The plate on which a warehouse robot carries shelves. Datum: its axis and the top face of the slewing ring below.

- Load: 7.85 kN from a flat shelf base that may bear on the rim alone, plus a tilting moment of 1.5 kN m in a hard stop.
- Ring: outside diameter 438 mm, twelve M8 threads on a 398 mm circle, the first at 15 degrees.
- It rises through a round opening of 646 mm in a fixed deck, which must look closed.
- A thin facing is taped over the top, so nothing may stand proud.
- A camera looks up through the middle and needs 190 mm clear.
- An inductive switch below, 240 mm from the axis, must find one angle per turn.
- Thickness at most 10 mm. A guard band will be welded under the rim.
- 300 a year.

The worst case is the shelf bearing on the rim. There the load is 7,850/(2π × 320) + 1.5 × 10⁶/(π × 320²) = 8.6 N/mm, acting 101 mm outside the ring. With 8 mm plate that gives 8.6 × 320/219 × 101 / (8²/6) = 119 MPa at the ring's edge, about a third of the yield of S355. Steel also lets the guard be welded on and gives the inductive switch a target.

The part is flat, so it is laser-cut. At 640 mm it leaves a gap of 3 mm to the deck. The centre hole is 208 mm.

The twelve screws are countersunk, in holes drilled in a jig. The 18.4 mm seats let the M8 heads lie about 0.2 mm below the surface, so the facing stays flat.

One 14 mm hole at 240 mm radius is the angle mark: the switch sees steel all the way round except there.

CAD program (build123d, mm):

```python
"""Disc."""

import math
from build123d import *

DISC_D = 640
DISC_HOLE_D = 208
DISC_T = 8
OUTER_PCD = 398
HOME_AT, HOME_HOLE_D = (240, 0), 14
CLEAR = {3: 3.4, 4: 4.5, 5: 5.5, 6: 6.6, 8: 9}
COUNTERSINK = {3: 6.92, 5: 11.4, 8: 18.4}


def polar(r, angle, at=(0, 0)):
    return at[0] + r * math.cos(math.radians(angle)), at[1] + r * math.sin(math.radians(angle))


def circle_of(pcd, count, start=45, at=(0, 0)):
    return [polar(pcd / 2, start + k * 360 / count, at) for k in range(count)]


def on(z, points):
    return [(x, y, z) for x, y in points]


DISC_SCREWS = circle_of(OUTER_PCD, 12, 15)


def half_section(*runs):
    """The section of a round piece, from runs of (diameter, height)."""
    with BuildSketch(Plane.XZ) as section:
        Polygon(*[(d / 2, z) for run in runs for d, z in run], align=None)
    return section.sketch


def ring_section(bore, outside, z0, z1):
    return half_section([(bore, z0), (outside, z0), (outside, z1), (bore, z1)])


with BuildPart() as disc:
    revolve(ring_section(DISC_HOLE_D, DISC_D, 0, DISC_T), Axis.Z)
    with Locations(on(DISC_T, DISC_SCREWS)):
        CounterSinkHole(CLEAR[8] / 2, COUNTERSINK[8] / 2, counter_sink_angle=90)
    with Locations(HOME_AT):
        Hole(HOME_HOLE_D / 2)      # the home switch's mark

result = disc.part
```
